We need the lower strut of a worn carrying frame. It links the waist to a foot that rides on the hip joint. All distances run down the strut's line from the waist point.

- **Above:** a square sleeve holds a packing bush with a 15.2 mm square bore, from 22 to 92 mm. M5 bolts cross it sideways at 38 and 80 mm. A spacer in the sleeve ends at 21 mm.
- **Below:** the foot has a channel 15.4 mm wide, open to the rear, from 150 to 190 mm. M5 bolts cross it sideways at 159 and 175 mm.
- **Behind:** a cloth apron is held by one ST2.9 tapping screw at 174 mm.

In a shock the hip joint, 216 mm down and 18 mm ahead of the line, pushes up along the strut with 430 N and forward with 330 N. Keep it light. Yearly need: 50.

The worst bending is where the strut leaves the bush, at 92 mm: 330 × 0.124 + 430 × 0.018 = 49 N m. A 15 mm square tube with 2 mm walls has a modulus of about 390 mm³, so it sees about 126 MPa. 6061-T6 yields near 240 MPa, and this tube is a stock size that fits both neighbours.

It is sawn to 158 mm, from 24 to 182 mm down the line. That clears the spacer by 3 mm and leaves 7 mm of tube past the last bolt's centre. The four bolt holes are 5.3 mm, a close fit, drilled through the side walls in a jig. There they lie near the neutral axis of the fore-and-aft bending. A fifth hole of the same size, at 101 mm, is spare.

The rear wall alone gets a 2.3 mm pilot for the apron's screw. Tumbling takes off the burrs, and anodising finishes the tube.

The model, in OpenSCAD:

```openscad
// Strut.

$fn = 96;

CLOSE_5 = 5.3;
UPRIGHT = 15;
UPRIGHT_WALL = 2;
UPRIGHT_R = 1;
BUSH_HOLES = [12, 54];
STRUT_SLEEVE = [-8, 92];
STRUT_ENDS = [24, 182];
STRUT_SPARE = 101;
FOOT_BOLTS = [159, 175];
APRON_SCREWS = [174];
APRON_PILOT = 2.3;
STRUT_BOLTS = [for (hole = BUSH_HOLES) STRUT_SLEEVE[1] - hole];
STRUT_HOLES = concat(STRUT_BOLTS, [STRUT_SPARE], FOOT_BOLTS);

module square_tube(size, wall, r, start, end) {
    translate([0, 0, start])
        linear_extrude(height = end - start)
            difference() {
                offset(r = r) square(size - 2 * r, center = true);
                square(size - 2 * wall, center = true);
            }
}

difference() {
    square_tube(UPRIGHT, UPRIGHT_WALL, UPRIGHT_R, -STRUT_ENDS[1], -STRUT_ENDS[0]);

    for (drop = STRUT_HOLES)
        translate([0, 0, -drop])
            rotate([90, 0, 0])
                cylinder(d = CLOSE_5, h = 2 * UPRIGHT, center = true);

    for (drop = APRON_SCREWS)
        translate([0, 0, -drop])
            rotate([0, -90, 0])
                cylinder(d = APRON_PILOT, h = UPRIGHT);
}
```
